At each end of a motor's stator stack, 2 mm of length is set aside to centre a cast shield. Positions are (across, up) from the motor's axis.
- Shield: spigot 85.94 mm across, 1.8 mm high.
- Stack: 95 mm square and flush with this piece; each corner is cut back 17.5 mm from both sides, with an 8 mm inner radius. A weld groove 3 wide and 0.8 deep runs along the middle of the underside.
- Four M5 screws at (42, 21), repeated every 90°; a 2.5 mm spring pin at (43.5, -25.8).
- Coil ends fill the space up to radius 39.9.
- Clamped with 18 kN. The rim stands about 0.5 mm proud of the front shield, where hands touch it.
- 20,000 motors a year.

No teeth are needed here, because the coils have left their slots. A plain ring with an 86 mm bore clears them and takes the spigot with 0.06 mm of play. Two rings of 1 mm give 2 mm of depth, so the 1.8 mm spigot never bottoms and the clamping force stays on the joint face.

It carries only stray flux, so ordinary DC01 sheet will do. A progressive die cuts outline, bore and holes in fixed relation. At 1 mm the ring is stiff enough to be tumbled, which takes the sharp edge off the exposed rim. Holes of 5.3 mm pass the screws, and the pin's hole is cut to 2.5 mm so that the pin grips.

The part in FreeCAD (millimetres):

```python
"""End lamination."""

import math
import FreeCAD as App
import Part
from FreeCAD import Vector

END_SHEET = 1
SEAM_W, SEAM_DEPTH = 3, 0.8  # groove in the stack's underside for its laser seam
STACK_W = 95
FLUTE_DEPTH, FLUTE_R, EDGE_R = 17.5, 8, 2  # the flutes let a key reach the mounting screws
BREAK = 0.5  # corners nearer than this to the square's sides are rounded to EDGE_R
SPIGOT_D = 86
PIN_AT = (43.5, -25.8)
SPRING_PIN_D = 2.5
TIE_AT = (42, 21)
SHEET_HOLE = 5.3


def polar(radius, degrees):
    return radius * math.cos(math.radians(degrees)), radius * math.sin(math.radians(degrees))


def pinwheel(point, count=4):
    """A point and its images at even steps round the axis."""
    return [polar(math.hypot(*point), math.degrees(math.atan2(point[1], point[0])) + k * 360 / count) for k in range(count)]


TIE_HOLES = pinwheel(TIE_AT)


def upright_edges(shape):
    return [e for e in shape.Edges if e.BoundBox.ZLength > END_SHEET / 2]


def body_outline(width, flute_depth=FLUTE_DEPTH, flute_r=FLUTE_R):
    """The square with a round flute in each corner."""
    body = Part.makeBox(width, width, END_SHEET, Vector(-width / 2, -width / 2, 0))
    flute = Part.makeBox(2 * flute_depth, 2 * flute_depth, END_SHEET, Vector(-flute_depth, -flute_depth, 0))
    flute = flute.makeFillet(flute_r, upright_edges(flute))
    for x in (-width / 2, width / 2):
        for y in (-width / 2, width / 2):
            body = body.cut(flute.translated(Vector(x, y, 0)))
    corners = [e for e in upright_edges(body) if max(abs(e.CenterOfMass.x), abs(e.CenterOfMass.y)) > width / 2 - BREAK]
    return body.makeFillet(EDGE_R, corners)


SEAM_CORNERS = [(side * (SEAM_W / 2 - depth), depth - STACK_W / 2) for side, depth in ((-1, 0), (-1, SEAM_DEPTH), (1, SEAM_DEPTH), (1, 0))]


def sheet_outline():
    """What all the stack's sheets share: rim, weld groove, and the holes of tie screws and pins."""
    points = [Vector(x, y, 0) for x, y in SEAM_CORNERS]
    seam = Part.Face(Part.makePolygon(points + points[:1])).extrude(Vector(0, 0, END_SHEET))
    ties = [Part.makeCylinder(SHEET_HOLE / 2, END_SHEET, Vector(x, y, 0)) for x, y in TIE_HOLES]
    pin = Part.makeCylinder(SPRING_PIN_D / 2, END_SHEET, Vector(*PIN_AT, 0))
    outline = body_outline(STACK_W)
    for tool in [seam, *ties, pin]:
        outline = outline.cut(tool)
    return outline


sheet = sheet_outline().cut(Part.makeCylinder(SPIGOT_D / 2, END_SHEET))

result = sheet
Part.show(result)
```
